Before anyone works under a raised deck, a 12 mm pin is pushed through a fixed post, and the deck is let down onto it. This part is what lands on the pin. It travels with the deck, on the side of a lifting fork.

- The fork is a 12 mm steel plate standing upright, which may be drilled. The part sits on its outer face.
- The pin is horizontal, parallel to that face and 53.5 mm away from it.
- With the deck fully up, the fork's lower edge is about 2 mm above the pin's top.
- The part runs the full height in a gap 18 mm wide between post and cabinet back. The cabinet's side is 70 mm from the fork's face.
- It carries deck and load, 1,500 N, with the drive switched off.
- Yearly need: 150.

The gap asks for a flat part standing on edge. I cut it from 12 mm S355 plate, the thickness of the fork, which leaves 3 mm free on each side.

Its underside is level with the fork's lower edge, so the deck settles only 2 mm before it rests. It reaches 64 mm out, past the pin and 6 mm short of the cabinet.

The pin's push makes 1,500 × 53.5 = 80 N m at the fork. The lug is 40 mm high there and slopes down toward its tip. Less two screw holes, the root section has 2,700 mm³, so the stress is 30 MPa.

Two M6 screws come through the fork into threads in the lug's edge, 7 and 33 mm up. The lower one takes most of the pull, about 2.3 kN. Screws allow the lug to be replaced; a weld would warp the fork.

The model, in build123d:

```python
"""Pin lug, drawn where it sits in the vehicle with the deck fully down.

x runs to the rear and y to the left from the vehicle's middle, z up from the floor.
The fork's outer face is at y = 248, its lower edge at z = 220.
"""

from build123d import *

Y = Vector(0, 1, 0)
Z = Vector(0, 0, 1)
SHEET = 2
FIT_GAP = 1.5  # between the cabinet and all that it is lowered over
SIDE = 320
TOP_Z = 195
FRAME_Y = SIDE - SHEET - FIT_GAP
BACK = -195
COLUMN_T = 30
LIFT_PLATE = 10
PAD_T = 12
PAD_MILLED = 3.5
SEAT_Y = FRAME_Y - COLUMN_T - PAD_T + PAD_MILLED
FOOT_Z = TOP_Z + LIFT_PLATE
GUIDE_H = 30
FORK_T, BUFFER_H = 12, 15
FORK_Y = SEAT_Y - GUIDE_H - FORK_T / 2
PIN_LUG_X, PIN_LUG_L, PIN_LUG_H = BACK - 11, 64, 40  # it runs between the left column and the cabinet's back
TINE_LOW = FOOT_Z + BUFFER_H


def at(point, way=Z, x=None):
    """A place whose z axis points the given way."""
    return Location(Plane(origin=tuple(point), x_dir=x, z_dir=way))


def spots(way, points):
    return [at(point, way) for point in points]


PIN_LUG_SCREWS = spots(-Y, [(PIN_LUG_X, FORK_Y - FORK_T / 2, TINE_LOW + z) for z in (7, PIN_LUG_H - 7)])


def outline(*corners):
    """A closed outline through corners (x, y) or (x, y, radius)."""
    with BuildSketch() as shape:
        Polygon(*[c[:2] for c in corners], align=None)
        for c in corners:
            if len(c) > 2:
                fillet(shape.vertices().sort_by_distance((c[0], c[1], 0))[0], c[2])
    return shape.sketch


def holes(places, d, depth):
    with Locations(*places):
        Hole(d / 2, depth)


root = FORK_Y + FORK_T / 2
with BuildPart() as lug:
    with BuildSketch(Plane.YZ.offset(PIN_LUG_X)):
        add(outline((root, TINE_LOW), (root, TINE_LOW + PIN_LUG_H), (root + 30, TINE_LOW + PIN_LUG_H, 10), (root + PIN_LUG_L, TINE_LOW + PIN_LUG_H / 2, 5), (root + PIN_LUG_L, TINE_LOW, 3)))
    extrude(amount=FORK_T / 2, both=True)
    holes(PIN_LUG_SCREWS, 6, FORK_T + 17)

result = lug.part
```
